At each end of an accordion's bass case a removable 4 mm cover needs something to rest on and screw into. The front and back boards are 138 mm apart. From the middle of that width, 2.9 × 13 mm cover screws come at ±45 mm, and at one end of the case only, the hand strap's M3 thumb screws come at ±12 mm. These run into T-nuts with a barrel 4.2 mm across and 6 mm long and an 11 mm flange, set from the inside. The strap can pull outward with 80 N. Two pieces an instrument make 600 a year.

A plain bar glued along the case's end board does both jobs. It is maple, sawn to 138 mm so that it fills the width, and drilled in a jig.

The section is 12 × 12 mm. The T-nut's 11 mm flange needs that width, and the cover screws, which reach 9 mm past the cover, stay inside the depth. Glued along one side, the bar has 138 × 12 = 1,656 mm² of joint, so the strap's 80 N is only 0.05 MPa.

The cover screws get 2 mm pilots, and the T-nuts 4.2 mm holes right through. The flanges sit on the inner face, so the strap pulls them into the wood. Both bars are drilled alike, though only one receives T-nuts; that saves a second jig and a chance of mixing them up.

CAD program (FreeCAD, mm):

```python
"""Batten."""

import FreeCAD as App
import Part
from FreeCAD import Vector

DEPTH = 156
WALL = 9
PILOT = 2
INSIDE_D = DEPTH - 2 * WALL
BATTEN = 12
COVER_SCREW = 45
HAND_SCREW = 12
T_NUT = (4.2, 6)

batten = Part.makeBox(INSIDE_D, BATTEN, BATTEN, Vector(-INSIDE_D / 2, -BATTEN / 2, -BATTEN))

holes = []
for x, diameter in (
    (-COVER_SCREW, PILOT),
    (COVER_SCREW, PILOT),
    (-HAND_SCREW, T_NUT[0]),
    (HAND_SCREW, T_NUT[0]),
):
    holes.append(Part.makeCylinder(diameter / 2, BATTEN + 2, Vector(x, 0, -BATTEN - 1)))

result = batten.cut(holes)
Part.show(result)
```
